Between two flat 125 × 75 mm metal plates in a pipetting head, 96 piston heads of 4.6 mm stand 0.1 mm proud of the lower plate, on a 9 mm grid of 12 × 8. This part has to press every head down without a gap, yet let it shift sideways by 0.1 mm, while the upper plate pushes each piston with about 4.2 N; eight M3 screws at x ±18 and ±54, y ±27 from the centre hold the plates together. It works in dry room air, and one goes into each of 200 heads a year.

Hard plates would touch only the tallest heads and leave the others loose, and a loose piston loses part of its dose. A soft layer evens out the differences.

Silicone sheet 0.5 mm thick does it. A head that stands 0.1 mm proud squeezes it by 20%, so heads somewhat lower or higher are still pressed. The working load is 4.2 N on 16.6 mm², about 0.25 MPa. Squeezed by 20%, silicone of 50 Shore A, with a modulus of about 2 MPa, presses back with at least 0.4 MPa, so no head leaves its seat in the lower plate during a stroke. A sheet 1 mm thick would be squeezed by only 10%, which assures just 0.2 MPa, and a head that lifts loses volume.

The sheet is unbroken over the pistons, so its position does not matter to them. Its only holes are eight of 3.4 mm for the screws. With the plates' outline and 4 mm corners, it lines up by eye.

It is cut flat by laser, which needs no tool.

The model, in CadQuery:

```python
"""Piston pad."""

import cadquery as cq

CLEARANCE = {2.5: 2.9, 3: 3.4, 4: 4.5, 5: 5.5, 6: 6.6}
WELL_PITCH = 9
PLATE_W = 125
PLATE_D = 75
PLATE_R = 4
PISTON_PAD_T = 0.5
CLAMP_SCREWS = (4 * WELL_PITCH, 6 * WELL_PITCH, 4, 2)  # x pitch, y pitch, columns, rows

pad = (
    cq.Workplane("XY")
    .box(PLATE_W, PLATE_D, PISTON_PAD_T, centered=(True, True, False))
    .edges("|Z")
    .fillet(PLATE_R)
    .faces(">Z")
    .workplane(origin=(0, 0, PISTON_PAD_T))
    .rarray(*CLAMP_SCREWS)
    .hole(CLEARANCE[3])
)

result = pad
```
